- Holds the motor of a robot joint on top of its strain wave reducer. Heights are from the reducer's ring, on which it stands.
- Below: a gear housing with a 110 mm bore, up to 19 mm. Inside the ring, a flexspline 81 mm across ends at 0, and a hub 31.4 mm across rises to 6.2.
- Stator: 85 mm across, from 10 to 33, bonded in. Its windings, 80.6 mm across, reach from 4.5 to 38.5.
- Rotor bearing 17 × 26 × 5, from 7.5 to 12.5.
- Rotor: 61.8 mm across, from 8 to 36. Its underside is hollow up to 14, 51 mm across, and turns round the bearing's seat.
- An end shield closes the top at 39.5, with a spigot 85 mm across and 2.5 deep.
- Twelve M5 screws on a 100 mm circle, the first 15 degrees from a 13 mm wide cable way, clamp shield, housing and ring with about 10 kN each.
- The ring passes on 350 N m at the peak; the motor gives 6.9 N m.
- The stator's heat must get out.
- 60 a year.

The rotor runs true only if stator, bearing and end shield share one axis, so this is a turned part. One bore of 85.05 mm takes both the stator and the shield's spigot, and the 26 mm bearing seat lies below it.

6061 carries the stator's heat outward through a 12.4 mm wall. That wall also holds the clamping screws. Twelve at 10 kN give 120 × 0.15 = 18 kN of friction under the ring, against 350 / 0.05 = 7 kN.

The stator stands on a narrow ledge at 10 mm. Below it, a ring-shaped pocket clears the windings and leaves a floor of 2.7 mm. The underside is relieved by 0.8 mm over the flexspline, and deeper over the reducer's hub.

The outside is 109.92 mm, a sliding fit in the gear housing. A 13 mm notch runs the full height for the cables. Eleven blind 8 mm holes between the screws take out weight.

The part in build123d (millimetres):

```python
"""Long motor housing. It stands on the reducer's ring at Z = 14, so heights above the ring are Z less 14."""

import math
from collections import namedtuple
from functools import cache
from build123d import *

DRUM_R = 60
NECK_SLOT = (13, 15, 21)  # the gear housing's cable slot: width, length, place; this part takes only the width
SPLINE_D, SPLINE_W, SPLINE_PCD = 110, 14, 100  # strain wave cup set, size 32
STATOR_D = 85
STATOR_Z = 24
STACK = 13
MOTOR_TOP, SHIELD_TOP = 43.5, 47.5
LONG = 10  # this motor's stack is longer than the standard one by this
ROTOR_BEARING, ROTOR_BEARING_Z = (17, 26, 5), (21.5, 41)
PLAY = 0.04  # off the housing's radius
CUT = Mode.SUBTRACT
X, Y, Z = Vector(1, 0, 0), Vector(0, 1, 0), Vector(0, 0, 1)


def spot(at, z=Z, x=None):
    """A place whose Z axis points along z."""
    return Plane(origin=at, z_dir=z, x_dir=x or (Z if abs(Vector(z).X) > 0.9 else X)).location


def ring_of(count, pcd, z, start=0, way=Z):
    return [spot(Vector(pcd / 2, 0, z).rotate(Axis.Z, start + 360 * k / count), way) for k in range(count)]


def corner(a, b, c, r):
    """Start, middle and end of the arc that rounds corner b."""
    u, v = (a - b).normalized(), (c - b).normalized()
    half = math.radians(u.get_angle(v)) / 2
    return b + u * (r / math.tan(half)), b + (u + v).normalized() * (r / math.sin(half) - r), b + v * (r / math.tan(half))


def joined(turns):
    """A face from arcs and sharp corners, with straight lines between them."""
    edges = []
    for this, after in zip(turns, turns[1:] + turns[:1]):
        if len(this) == 3:
            edges.append(Edge.make_three_point_arc(*this))
        if (after[0] - this[-1]).length > 1e-4:
            edges.append(Edge.make_line(this[-1], after[0]))
    return Face(Wire(edges))


def outline(*corners):
    """A polygon of corners (u, v) or (u, v, radius)."""
    p = [Vector(c[:2]) for c in corners]
    return joined([corner(p[k - 1], p[k], p[(k + 1) % len(p)], c[2]) if len(c) > 2 and c[2] else (p[k],) for k, c in enumerate(corners)])


def oblong(u0, u1, v0, v1, r=0):
    return outline((u0, v0, r), (u1, v0, r), (u1, v1, r), (u0, v1, r))


def disc(r, u=0, v=0):
    return Pos(u, v) * Face(Wire.make_circle(r))


def prism(axis, sketch, start, end, edge=0, bevel=0, ends=(0, 1)):
    """A sketch in (y, z), (x, z) or (x, y), drawn out along X, Y or Z; edge rounds and bevel chamfers the rims at its low (0) and high (1) end."""
    plane, way = {"X": (Plane.YZ, X), "Y": (Plane.XZ, Y), "Z": (Plane.XY, Z)}[axis]
    solid = Solid.extrude(Pos(way * min(start, end)) * plane.location * sketch, way * abs(end - start))
    if edge or bevel:
        faces = solid.faces().sort_by(Axis((0, 0, 0), way))
        rims = [e for k in ends for e in faces[-k].outer_wire().edges()]
        solid = solid.fillet(edge, rims) if edge else solid.chamfer(bevel, None, rims)
    return solid


def pad(axis, sketch, start, end, mode=Mode.ADD, **rims):
    add(prism(axis, sketch, start, end, **rims), mode=mode)


def pocket(axis, sketch, start, end, **rims):
    pad(axis, sketch, start, end, CUT, **rims)


def lathed(profile):
    """A solid of revolution about Z from corners (radius, z)."""
    return Solid.revolve(Plane.XZ.location * outline(*profile), 360, Axis.Z)


def holes(spots, profile, frame=Location()):
    with Locations(*(frame * s for s in spots)):
        add(lathed([(0, profile[0][1]), *profile] + [(0, profile[-1][1])] * bool(profile[-1][0])), mode=CUT)


def drilled(spots, d, depth, frame=Location()):
    holes(spots, [(d / 2, 0), (d / 2, -depth)], frame)


CLEARANCE = {2.2: 2.7, 3: 3.4, 4: 4.5, 4.2: 4.8, 5: 5.5, 6: 6.6, 8: 9}
HEAD = {3: 5.5, 4: 7, 5: 8.5, 6: 10, 8: 13}
Screws = namedtuple("Screws", "kind d length grip spots")  # spots lie under the heads; grip: from there to the piece with the thread


def clear(screws, sink=0, frame=Location()):
    """Clearance holes, countersunk or with a counterbore of depth sink."""
    r, head = CLEARANCE[screws.d] / 2, {"cap": HEAD.get(screws.d, 0) / 2 + 0.5, "button": screws.d + 0.25, "sunk": 1.12 * screws.d}.get(screws.kind)
    top = [(head, 0), (r, r - head)] if screws.kind == "sunk" else [(head, sink), (head, 0), (r, 0)] if sink else [(r, 0)]
    holes(screws.spots, [*top, (r, -screws.grip)], frame)


SPLINE_SCREWS = Screws("cap", 5, 55, SHIELD_TOP, ring_of(12, SPLINE_PCD, SHIELD_TOP, 15))
LIGHTENING = [Rot(0, 0, angle) * Pos(SPLINE_PCD / 2, 0, 0) for angle in range(30, 360, 30)]  # between the reducer's screws


def spline_screws(longer):
    return SPLINE_SCREWS._replace(length=SPLINE_SCREWS.length + longer, grip=SPLINE_SCREWS.grip + longer, spots=[s * Pos(0, 0, longer) for s in SPLINE_SCREWS.spots])


def stretched(profile, longer):
    """A profile of the motor, for a stack that is so much longer."""
    return [(r, z + longer * (z > STATOR_Z + STACK)) for r, z in profile]


MOTOR_R, BEARING_R = SPLINE_D / 2 - PLAY, ROTOR_BEARING[1] / 2
STATOR_SEAT = (STATOR_D + 0.05) / 2
MOTOR_HOUSING = [(11.5, 20.5), (17, 20.5), (17, 14.8), (41.5, 14.8), (41.5, SPLINE_W), (MOTOR_R - 0.5, SPLINE_W), (MOTOR_R, SPLINE_W + 0.5), (MOTOR_R, MOTOR_TOP - 0.5), (MOTOR_R - 0.5, MOTOR_TOP),
                 (STATOR_SEAT + 0.5, MOTOR_TOP), (STATOR_SEAT, MOTOR_TOP - 0.5), (STATOR_SEAT, 27), (BEARING_R + 0.5, 27), (BEARING_R, 26.5), (BEARING_R, ROTOR_BEARING_Z[0]), (11.5, ROTOR_BEARING_Z[0])]


def wire_notch():
    return oblong(46, DRUM_R + 10, -NECK_SLOT[0] / 2, NECK_SLOT[0] / 2, 5.5)


@cache
def make_motor_housing(longer=0):
    with BuildPart() as part:
        add(lathed(stretched(MOTOR_HOUSING, longer)))
        pocket("Z", disc(STATOR_SEAT) - disc(21), STATOR_Z, 27)
        pocket("Z", disc(41.3) - disc(21), 17.5, STATOR_Z)  # room for the end windings
        pocket("Z", wire_notch(), SPLINE_W, MOTOR_TOP + longer)
        drilled(LIGHTENING, 8, 26 + longer, Pos(0, 0, MOTOR_TOP + longer))
        clear(spline_screws(longer))
    return part.part


result = make_motor_housing(LONG)
```
